This piece joins the feet of a stacker's two mast uprights and bears the lift cylinder. From the truck's middle and the chassis' rear face (mm): the uprights stand on it at x = 212 to 262 each side, y = 20 to 121, and a cross tie at y = 0 to 20. The cylinder, 65 across with a 30 spigot, stands at y = 106 and presses with up to 34 kN. Underneath, leg bars support it at x = 120 to 140 and 240 to 260 each side, as far as y = 110. The lowered carriage rests on it. Carriage ribs pass at x = 85 to 98 from y = 128, sensor leads at x = 112 from y = 124, fork roots from x = 97 to 283 behind y = 136, and a sensor on the middle line from y = 159. A height encoder needs two M6 at x = -94 and -166, y = 75. Quantity: 120 a year.

The cylinder presses between the inner leg bars, 240 mm apart. Taken as a bare beam over that span, without the tie's help, a 20 mm plate sees about 236 MPa at 34 kN. S355 covers that.

The rear edge is shaped by what passes it. It lies at y = 131 behind the uprights, which leaves a 10 mm land for their welds and 5 mm to the fork roots. It steps in to 120 where the ribs and leads pass, and comes out as a tongue to 144 at the middle, so that the whole 65 mm barrel has steel under it. Outside the uprights 12 mm remain for the weld.

The plate is laser-cut. A 30.5 mm hole takes the cylinder's spigot with play, since a yoke higher up locates the barrel. The encoder's two M6 holes are tapped. The edges are broken, because hands reach in here.

CAD program (FreeCAD, mm):

```python
"""Mast foot. The cylinder stands on its tongue; the inner heel ribs and the fork tips' leads pass through its notches.
The chassis' rear face, the brief's y = 0, lies at y = 830 here."""

import FreeCAD as App
import Part
from FreeCAD import Vector


def pair(x, y):
    return [(-x, y), (x, y)]


BACK_Y = 830
FORK_ROOT = 966
RIB_FRONT = FORK_ROOT - 8
MAST_X = 262
HEAVY_T = 20
FOOT_BACK, FOOT_NOTCH, FOOT_TONGUE = FORK_ROOT - 5, RIB_FRONT - 8, 974
RAM_Y = 936
WIRE_X = -130
WIRE_Y = 930
WIRE_SCREWS = pair(36, -25)


def both(half):
    """A symmetric outline from its right half."""
    return [*half, *((-x, y) for x, y in reversed(half))]


def outline(points, height, radius):
    corners = [Vector(x, y, 0) for x, y in points]
    face = Part.Face(Part.makePolygon([*corners, corners[0]]))
    solid = face.extrude(Vector(0, 0, height))
    upright = [e for e in solid.Edges if e.BoundBox.ZLength > height / 2]
    return solid.makeFillet(radius, upright)


def holes(d, points, height):
    return [Part.makeCylinder(d / 2, height + 2, Vector(x, y, -1)) for x, y in points]


def shifted(points, x, y):
    return [(x + u, y + v) for u, v in points]


part = outline(both([(MAST_X + 12, BACK_Y), (MAST_X + 12, FOOT_BACK), (135, FOOT_BACK), (120, FOOT_NOTCH), (80, FOOT_NOTCH), (45, FOOT_TONGUE)]), HEAVY_T, 4)
part = part.cut(holes(30.5, [(0, RAM_Y)], HEAVY_T))
part = part.cut(holes(6, shifted(WIRE_SCREWS, WIRE_X, WIRE_Y), HEAVY_T))

result = part
Part.show(result)
```
